A spring coil grips a steel drum, and your wheel drives the coil by pushing on the end of one of its legs, either way round. Heights start at the drum's flange and go up.

The drum is 9.6 mm across and 5.6 high, with a 5.7 mm recess down to height 1.3; its flange is 11.8 mm. The coil's outside is at most 12.2 mm. Both legs lie 5.4 mm from the axis, tangentially, and end 4.2 mm either side of the middle. Everything turns on a 3 mm steel pin.

An acetal pinion drives you: 10 teeth, module 0.6, profile shift 0.3, at 12.8 mm centres, heights −0.8 to 7.1. The 19 mm wheel above it spans 7.1 to 11.1. A fixed boss on your pin starts at 11.4. Ratio 3.2:1. The clutch slides at up to 230 N mm, greased. 100,000 a year.

The ratio asks for 32 teeth. At 230 N mm they carry 24 N, and the leg's end pushes back with 230 / 5.4 = 43 N. Both are light enough for moulded PA6, which pairs well with an acetal pinion.

I make the wheel a cup over the coil. Its 12.5 mm room clears the coil, and a notch on one side holds both legs with 0.2 mm of play at each end, so the wheel takes up the drive in either direction almost at once. The teeth run from height 0 to 6.8, and the cup's floor is 1.1 mm thick.

So short a wheel would wobble on its pin, so a 5.5 mm hub goes both ways: down into the drum's recess to height 1.5, and up to 11.1, just short of the fixed boss. The neighbouring 19 mm wheel comes within 3.3 mm of the axis, and the hub's 2.75 mm radius passes it.

The model, in CadQuery:

```python
"""Clutch wheel."""

import cadquery as cq
from math import acos, cos, degrees, pi, radians, sin, tan

RIB_DRAFT = 0.55
FINE_M = 0.6
FINE_WHEEL = 32
PIN_D = 3
BORE = PIN_D + 0.12
CLUTCH_Z = (19.0, 22.9, 28.5, 29.7)
WORM_WHEEL_Z = (22.1, 30.0, 34.0)


def polar(r, angle):
    return r * cos(radians(angle)), r * sin(radians(angle))


def backlash(m):
    return 0.08 * m + 0.02


def gear(m, teeth):
    """A 20 degree involute spur gear with a tooth on +x; the flanks are thinned for backlash."""
    pitch, pressure = m * teeth / 2, radians(20)
    base, root, tip = pitch * cos(pressure), pitch - 1.25 * m, pitch + m
    thick = m * pi / 2 - backlash(m)
    involute = lambda r: tan(acos(base / r)) - acos(base / r) if r > base else 0
    half = lambda r: degrees(thick / (2 * pitch) + involute(pitch) - involute(r))
    middle = (max(root, base) + tip) / 2 - 0.1 * m
    profile = cq.Workplane("XY").moveTo(*polar(root, -half(root)))
    for k in range(teeth):
        at = 360 * k / teeth
        if k:
            profile = profile.lineTo(*polar(root, at - half(root)))
        profile = (
            profile.threePointArc(polar(middle, at - half(middle)), polar(tip, at - half(tip)))
            .lineTo(*polar(tip, at + half(tip)))
            .threePointArc(polar(middle, at + half(middle)), polar(root, at + half(root)))
        )
    return profile.close()


LAND = 7.2  # the longest tooth that draws without draft; the straight part of a bore is 0.5 shorter

CLUTCH_D = 9.6
STRONG_COIL = (1.3, 3)
LEG_L = 4.2
LEG_PLAY = 0.2
CLUTCH_ROOM_R, CLUTCH_HUB_D, CLUTCH_FLOOR = CLUTCH_D / 2 + STRONG_COIL[0] + 0.15, 5.5, 1.3  # the wheel's hub reaches down into the drum
CLUTCH_H = CLUTCH_Z[2] - CLUTCH_Z[1]

web, top, end = CLUTCH_H + 0.1, CLUTCH_Z[3] - CLUTCH_Z[1], WORM_WHEEL_Z[2] - CLUTCH_Z[1]
start = CLUTCH_FLOOR + 0.2
land_end = start + LAND - 0.5

# room for the clutch spring and its legs
room = cq.Workplane("XY", origin=(0, 0, -1)).circle(CLUTCH_ROOM_R).extrude(web + 1)
leg_room = (
    cq.Workplane("XY", origin=(0, 0, -1))
    .center((CLUTCH_ROOM_R + 0.05) / 2, 0)
    .rect(CLUTCH_ROOM_R + 0.05, 2 * (LEG_L + LEG_PLAY))
    .extrude(web + 1)
    .edges("|Z")
    .fillet(0.3)
)

# hub, with a lead-in at its lower tip
lower_hub = (
    cq.Workplane("XY", origin=(0, 0, start))
    .circle(CLUTCH_HUB_D / 2)
    .extrude(web - start)
    .faces("<Z")
    .edges()
    .chamfer(0.3)
)
upper_hub = (
    cq.Workplane("XY", origin=(0, 0, top))
    .circle(CLUTCH_HUB_D / 2)
    .extrude(end - top, taper=RIB_DRAFT)
)

# pin bore, straight and then widening to the top
straight_bore = cq.Workplane("XY", origin=(0, 0, start - 1)).circle(BORE / 2).extrude(land_end - start + 1)
drafted_bore = (
    cq.Workplane("XY", origin=(0, 0, land_end))
    .circle((BORE + 0.02) / 2)
    .extrude(end + 1 - land_end, taper=-RIB_DRAFT)
)

result = (
    gear(FINE_M, FINE_WHEEL)
    .extrude(top)
    .cut(room)
    .cut(leg_room)
    .union(lower_hub)
    .union(upper_hub)
    .cut(straight_bore)
    .cut(drafted_bore)
)
```
